In a cleaning robot the brush deck trails behind four parallel links, two on each side, and this part holds their front ends on the base plate. The links lie against two upright faces 144 mm apart and turn on shoulder screws with M5 threads, each locked by a thin nut on the inside, 23.5 and 53.5 mm above the plate's top. When the deck strikes a 10 mm sill, each lower link pulls backward with about 90 N and each upper one pushes forward with 72 N, and in bends the deck also swings sideways with up to 25 N; a hose opening in the plate begins 15.6 mm behind the pivots, and 2,000 a year are needed.

The deck stays level only if all four pivots keep their places to each other. One U-shaped piece holds them all, 144 mm wide outside, so their spacing comes from one cut sheet and two bends rather than from assembly.

It is 2.5 mm steel, laser cut, bent, drilled and zinc plated. Each cheek is 62.5 mm high and is tapped M5 at both heights, so the shoulder screws go straight into it. The rear edge lies 12 mm behind the pivots, clear of the hose's opening, and the foot runs 20 mm forward, which gives a base of 32 mm.

Fore and aft the cheeks are very stiff; the sideways load decides. Half of 25 N at the full height gives 12.5 × 62.5 = 780 N mm on 32 × 2.5²/6 = 33 mm³, or 24 MPa. The front edge slopes back above 18 mm. Four M4 screws hold the web, 52 mm to either side of its middle.

CAD program (FreeCAD, mm):

```python
"""Link bracket. z = 0 is the top of the base plate; y runs forward from the drive wheels' axis, so the pivots lie at y = 199.6."""

import math
import FreeCAD as App
import Part
from FreeCAD import Vector

SIDES = (-1, 1)
CLEAR = {3: 3.4, 4: 4.5, 5: 5.5, 6: 6.6}  # clearance holes, ISO 273 medium
PLATE = 2.5
BASE_Z = 112
BASE_TOP = BASE_Z + PLATE


def grid(u, v, at=(0, 0)):
    """The corners of a rectangle 2u by 2v; two points if u or v is 0."""
    return sorted({(at[0] + a * u, at[1] + b * v) for a in SIDES for b in SIDES})


LINK_L = 80
LINK_Y = 120
LINK_Z = (130, 160)
LIFT_STROKE = 30
LIFT_SINK = 7
YOKE_X = 72
LINK_RISE = LIFT_STROKE / 2 - LIFT_SINK
LINK_PIVOT_Y = LINK_Y + math.sqrt(LINK_L**2 - LINK_RISE**2)
LINK_BRACKET_SCREWS = grid(52, 9, (0, LINK_PIVOT_Y + 4))


def fillet_across(shape, z, radius):
    """Round the edges that run along x at height z."""
    edges = [e for e in shape.Edges if abs(e.CenterOfMass.z - z) < 1e-3 and abs(e.CenterOfMass.x) < 1e-3]
    return shape.makeFillet(radius, edges)


def fillet_bend(shape, z, radius):
    """Round the two edges that run along y at height z."""
    edges = [e for e in shape.Edges if abs(e.CenterOfMass.z - z) < 1e-3 and abs(e.CenterOfMass.x) > 1]
    return shape.makeFillet(radius, edges)


def make_link_bracket():
    y, top = LINK_PIVOT_Y, LINK_Z[1] + LINK_RISE + 9 - BASE_TOP

    # side profile, extruded over the full width
    corners = [(y - 12, 0), (y + 20, 0), (y + 20, 18), (y + 9, top), (y - 12, top)]
    points = [Vector(-YOKE_X, u, v) for u, v in corners]
    bracket = Part.Face(Part.makePolygon(points + points[:1])).extrude(Vector(2 * YOKE_X, 0, 0))
    bracket = fillet_across(bracket, top, 8)
    bracket = fillet_across(bracket, 18, 5)
    bracket = fillet_bend(bracket, 0, 2 * PLATE)

    # inside of the U
    inside = Part.makeBox(2 * (YOKE_X - PLATE), 52, top, Vector(PLATE - YOKE_X, y - 22, PLATE))
    inside = fillet_bend(inside, PLATE, PLATE)
    bracket = bracket.cut(inside)

    # link pivots through both legs, screws through the web
    holes = [
        Part.makeCylinder(5 / 2, 2 * YOKE_X + 2, Vector(-YOKE_X - 1, y, z + LINK_RISE - BASE_TOP), Vector(1, 0, 0))
        for z in LINK_Z
    ]
    holes += [Part.makeCylinder(CLEAR[4] / 2, PLATE + 2, Vector(u, v, -1)) for u, v in LINK_BRACKET_SCREWS]
    for hole in holes:
        bracket = bracket.cut(hole)
    return bracket.removeSplitter()


result = make_link_bracket()
Part.show(result)
```
